A tilting seat for a 0.75 kg reflex camera. Datum: the tilt axis, which crosses the lens axis; y runs back from it, z up.
- The camera's 1/4-20 socket is at y = 88, z = -40, with a 2 mm rubber mat under it. The body reaches 78 mm to one side and 51 mm to the other, from y = 36 to 114.
- Outside it is a fixed fork, 170.4 mm between its cheeks, with a 6 mm pivot pin in each.
- A clamp knob, M5, passes through a curved slot in the fork's right cheek, 45 mm from the axis. With the camera level it sits 35° below the horizontal, toward the back.
- Tilt: 25° up and 10° down.
- The fork's fittings start 97 mm below the axis.
- The lens must stay free from the axis forward.
- 100 a year; set by hand, indoors.

The camera's seat has to hang below the tilt axis with nothing crossing the lens, so the cradle is a U with cheeks that rise beside it. It is 3 mm 5052-H32, laser cut and folded.

It is 170 mm wide, which leaves 0.4 mm in the fork for the knob to close. Inside are 164 mm, so the camera's wider side has 4 mm to spare. The cheeks stand on the bed from y = 17 to 56 and lean forward to the pivots.

The bed's top is at z = -42, under the mat. A tail 70 mm wide runs back to y = 121 and carries the camera screw in a 6.6 mm hole. At 25° up, the tail's end drops to about 92 mm below the axis, 5 mm above the fittings.

The pivot holes are drilled and reamed in one jig after folding, so they line up. A clinch nut in the right cheek takes the knob. The camera's 0.65 N·m asks for only 14 N of friction there.

CAD program (CadQuery, mm):

```python
"""Cradle. Carries the camera on its tail; about the tilt axis."""

import math
import cadquery as cq

SHEET = 2
PLATE, PLATE_R = 3, 4  # brackets in aluminium or steel
CLEAR = {2.5: 2.9, 3: 3.4, 4: 4.5, 5: 5.5, 6: 6.6, 8: 9}  # ISO 273, medium
CLINCH = {2.5: (4.2, 6.3, 1.5), 3: (4.2, 6.3, 1.5), 4: (5.4, 7.9, 2), 5: (6.4, 8.7, 2), 6: (8.7, 11, 4)}  # shank, body, height
FOOT_T = 6
FOOT_PLATE_T = 5
PAD_H = 4
LEG_FREE = 230
FOOT_TOP = PAD_H + FOOT_PLATE_T + FOOT_T
HEIGHT = 800
DEPTH = 360
RIM_LIP = 2
BOTTOM = FOOT_TOP + LEG_FREE
TOP = BOTTOM + HEIGHT
FRONT = -DEPTH / 2
PANEL_BACK = FRONT + RIM_LIP + SHEET
LENS_Z = TOP - 169
TILT_BACK = 16
CHEEK_R = 7
CHEEK_SHOULDER = -14
CRADLE_W, CRADLE_Y, CRADLE_TAIL = 170, (17, 56), (70, 121)  # about the tilt axis; the camera swings down between the cheeks
ARC_R, ARC_ANGLE = 45, -35  # where the tilt knob sits
TILT_PIN = 6
MAT_T = 2
AXIS_H = 40
LENS_FRONT = 104
TILT_Y, TRIPOD_Y = PANEL_BACK + TILT_BACK, PANEL_BACK + LENS_FRONT
CRADLE_TOP = LENS_Z - AXIS_H - MAT_T
ARC_AT = (ARC_R * math.cos(math.radians(ARC_ANGLE)), ARC_R * math.sin(math.radians(ARC_ANGLE)))


def cheeks(width, bed, span, back, front):
    """A channel with its underside at the height of bed, whose cheeks rise to the tilt axis by the corners at their back and front."""
    low = bed + PLATE + PLATE_R + 2
    length = span[1] - span[0]
    inside = (
        cq.Workplane("XY", origin=(0, span[0], bed + PLATE))
        .box(width - 2 * PLATE, length, low - bed - PLATE, centered=(True, False, False))
        .edges("|Y and <Z")
        .fillet(PLATE_R)
    )
    channel = (
        cq.Workplane("XY", origin=(0, span[0], bed))
        .box(width, length, low - bed, centered=(True, False, False))
        .edges("|Y and <Z")
        .fillet(PLATE_R + PLATE)
        .cut(inside)
    )
    side = (
        cq.Workplane("YZ", origin=(width / 2 - PLATE, 0, 0))
        .polyline([(span[0], low), (span[1], low), *back, (CHEEK_R, CHEEK_R), (-CHEEK_R, CHEEK_R), (-CHEEK_R, -CHEEK_R), *front])
        .close()
        .extrude(PLATE)
        .edges("|X")
        .filter(lambda e: e.Center().z > low + 1)
        .fillet(CHEEK_R - 1)
        .faces(">X")
        .workplane(origin=(0, 0, 0))
        .hole(TILT_PIN)
    )
    return channel.union(side).union(side.mirror("YZ"))


bed = CRADLE_TOP - PLATE - LENS_Z
tail = (
    cq.Workplane("XY", origin=(0, CRADLE_Y[0], bed))
    .box(CRADLE_TAIL[0], CRADLE_TAIL[1] - CRADLE_Y[0], PLATE, centered=(True, False, False))
    .edges("|Z")
    .fillet(8)
    .faces(">Z")
    .workplane(origin=(0, TRIPOD_Y - TILT_Y, 0))
    .hole(CLEAR[6])
)
knob_hole = (
    cq.Workplane("YZ", origin=(CRADLE_W / 2 - PLATE, 0, 0))
    .center(*ARC_AT)
    .circle(CLINCH[5][0] / 2)
    .extrude(PLATE)
)
cradle = cheeks(CRADLE_W, bed, CRADLE_Y, [(CRADLE_Y[1], CHEEK_SHOULDER)], []).union(tail).cut(knob_hole)

result = cradle
```
